A pallet stacker's telescopic mast needs a fixed upright on each side, in which the moving stage rolls. Heights are from the base plate it stands on; depths are inward from its outer face.

- Top at 1,245 mm.
- Two rollers, 89 mm diameter and 25 wide, centred 40.5 deep and 65 behind the front plate it is fixed to. They need about 1 mm of play.
- The lower roller travels from 77 to 877, the upper from 392 to 1,192.
- Each roller presses forward or back with up to 18 kN.
- The moving stage passes at 58 deep. The carriage passes 160 behind the front plate.
- A head plate is held by M8 screws from the front, 13 deep, at 1,106 and 1,230.
- A lamp bracket sits on the outer face: two M5 screws 28 apart at 1,123, centred on the rollers' line.
- The tracks are greased from outside, through a 22 mm hole at 1,207, 31 behind the rollers' line.
- Indoor use. 600 a year, for mirrored right and left positions.

The rollers need two parallel tracks joined by a web, so I use rolled mast section in S355, sawn to 1,245 mm. It is 130 wide and 53 deep, with walls of 20, which leaves a 90 mm track for the 89 mm roller and 5 mm to the moving stage.

The roller pair makes a couple of 18 kN x 315 mm = 5.7 kN m. On 118 cm³ that is 48 MPa. The flange is the harder case: the roller bears 20.5 mm from the web, and if the load spreads over 80 mm of length, bending is about 70 MPa.

The head plate's M8 threads run 18 deep into the edge of the web, where there is solid steel behind them. I tap them in both edges, so one part serves right and left. The two M5 threads for the lamp bracket are 10 deep in the back. Two 22 mm holes pass the web near the top for the grease, 31 to each side of the middle, so that one lies behind the rollers' line in either position.

The model, in CadQuery:

```python
"""Outer channel."""

import cadquery as cq

SIDES = (1, -1)
PITCH = {3: 0.5, 4: 0.7, 5: 0.8, 6: 1, 8: 1.25, 10: 1.5, 12: 1.75, 16: 2, 20: 2.5}  # ISO metric coarse
BEAM_Z = 28
BEAM_T = 50
BEAM_TOP = BEAM_Z + BEAM_T
MAST_X = 333
MAST_TOP = 1323
CHANNEL_W = 130
CHANNEL_H = 53
CHANNEL_T = 20
GREASE_HOLE = (31, 1285, 22)
HEAD_SCREWS = [(s * 320, z) for s in SIDES for z in (1184, 1308)]
SIDE_LAMP_Z = 1173
ANGLE_SCREW = (14, 28)


def holes(body, plane, points, d, depth):
    return body.copyWorkplane(cq.Workplane(plane)).pushPoints(points).hole(d, depth)


def blind_threads(body, plane, points, d, depth):
    """Tapped holes; the core is drilled three pitches deeper."""
    body = holes(body, plane, points, d, depth)
    return holes(body, plane, points, d - PITCH[d], depth + 3 * PITCH[d])


def channel(length):
    """Mast section, with its back on x = 0 and its flanges toward -x."""
    outer = CHANNEL_W / 2
    inner = outer - CHANNEL_T
    return (
        cq.Workplane("XY")
        .polyline([
            (0, -outer),
            (0, outer),
            (-CHANNEL_H, outer),
            (-CHANNEL_H, inner),
            (-CHANNEL_T, inner),
            (-CHANNEL_T, -inner),
            (-CHANNEL_H, -inner),
            (-CHANNEL_H, -outer),
        ])
        .close()
        .extrude(length)
    )


rail = channel(MAST_TOP - BEAM_TOP)
for s in SIDES:  # tapped in both flanges, so that it serves either side
    flange = cq.Plane(origin=(0, s * CHANNEL_W / 2, 0), xDir=(-s, 0, 0), normal=(0, s, 0))
    rail = blind_threads(rail, flange, [(-s * (x - MAST_X), z - BEAM_TOP) for x, z in HEAD_SCREWS if x > 0], 8, 18)

back = cq.Plane.named("YZ")
rail = blind_threads(rail, back, [(s * ANGLE_SCREW[0], SIDE_LAMP_Z + ANGLE_SCREW[1] - BEAM_TOP) for s in SIDES], 5, 10)
rail = holes(rail, back, [(s * GREASE_HOLE[0], GREASE_HOLE[1] - BEAM_TOP) for s in SIDES], GREASE_HOLE[2], CHANNEL_T)

result = rail
```
